A servo motor drives a worm through one pair of spur gears; this is the larger one, on the worm's shaft. Lengths are from the outer face of the shaft's bearing.
- Ratio 2.5:1 with a pinion of 28 teeth, module 1.25, at 61.25 mm centre distance. The pinion spans 16 to 32 mm, and its teeth are thinned by 0.03 mm. Total backlash is to be 0.06 mm.
- Shaft: 20 mm, with a 6 × 6 × 20 key centred at 15 mm. A locknut bears at 31 mm and must clamp the bearing's inner ring through the gear.
- Bearing cap: 44 mm bore, top at 14 mm. Its four M5 screws, heads 8.5 mm, lie on a 64 mm circle and must come out with the gear in place.
- Case: 95 mm bore.
- Torque: 6 Nm, both ways, up to 2,000 rpm, in oil.
- Make 600 a year.

Ratio and centre distance fix the teeth: 2.5 × 28 = 70, on a pitch circle of 87.5 mm. The outside is then 90 mm, which clears the 95 mm case. Each tooth is thinned by 0.03 mm, and with the pinion's 0.03 that makes the backlash asked for.

The teeth are 14 mm wide, from 17 to 31 mm, so the wider pinion covers them by 1 mm on each side. The tooth force is 6 / 0.04375 = 137 N, a light load for this width.

A 32 mm hub runs from the toothed disc down through the bearing cap to the inner ring. The locknut's pull passes along it, so one nut holds both gear and bearing. The hub also leaves at least 2.8 mm of steel outside the keyway.

Four 9 mm holes on the 64 mm circle let the cap's screws out.

I turn the blank from 31CrMoV9, broach the keyway, hob the teeth and nitride them, which hardens them without a quench. The bore is ground last.

The model, in CadQuery:

```python
"""Gear. Z starts at the middle of the worm; the bearing's outer face, from which the lengths above run, is at Z = 91."""

from math import acos, cos, degrees, pi, radians, sin, tan
import cadquery as cq

CLEAR = {5: 5.5, 6: 6.6, 8: 9, 10: 11}
WORM_BEARING = (20, 52, 15)
NEAR_SEAT = 76
GEAR_Z = (108, 122)
NEAR_FACE = NEAR_SEAT + WORM_BEARING[2]
MODULE = 1.25
GEAR_TEETH = 70
BACKLASH = 0.03
GEAR_KEY = (6, 6, 20, 3.5, 2.8)


def polar(r, angle):
    return r * cos(radians(angle)), r * sin(radians(angle))


def circle_of(d, count, start=0):
    return [polar(d / 2, start + 360 * i / count) for i in range(count)]


WORM_CAP_SCREWS = circle_of(64, 4, 45)


def gear_outline(teeth, z):
    """Involute teeth of 20 degrees."""
    pitch_r, pressure = MODULE * teeth / 2, radians(20)
    flank = []
    for r in (pitch_r - 1.25 * MODULE, pitch_r, pitch_r + MODULE):
        roll = acos(min(pitch_r * cos(pressure) / r, 1))
        flank.append((r, degrees((pi / 2 - BACKLASH / MODULE) / teeth + tan(pressure) - pressure - tan(roll) + roll)))
    outline = cq.Workplane("XY", origin=(0, 0, z))
    for i in range(teeth):
        rise, fall = [[polar(r, 360 * i / teeth + s * a) for r, a in flank] for s in (-1, 1)]
        outline = outline.moveTo(*rise[0]) if i == 0 else outline.lineTo(*rise[0])
        outline = outline.threePointArc(rise[1], rise[2]).lineTo(*fall[2]).threePointArc(fall[1], fall[0])
    return outline.close()


length = GEAR_Z[1] - NEAR_FACE
near = cq.Workplane("XY", origin=(0, 0, NEAR_FACE))

gear = gear_outline(GEAR_TEETH, GEAR_Z[0]).extrude(GEAR_Z[1] - GEAR_Z[0])
gear = gear.union(near.circle(16).extrude(GEAR_Z[0] - NEAR_FACE))
gear = gear.cut(near.circle(WORM_BEARING[0] / 2).extrude(length))

key_top = WORM_BEARING[0] / 2 + GEAR_KEY[4]
gear = gear.cut(near.center(key_top / 2, 0).rect(key_top, GEAR_KEY[0]).extrude(length))

# the worm comes out with its gear on
gear = gear.cut(
    cq.Workplane("XY", origin=(0, 0, GEAR_Z[0]))
    .pushPoints(WORM_CAP_SCREWS)
    .circle(CLEAR[8] / 2)
    .extrude(GEAR_Z[1] - GEAR_Z[0])
)

result = gear
```
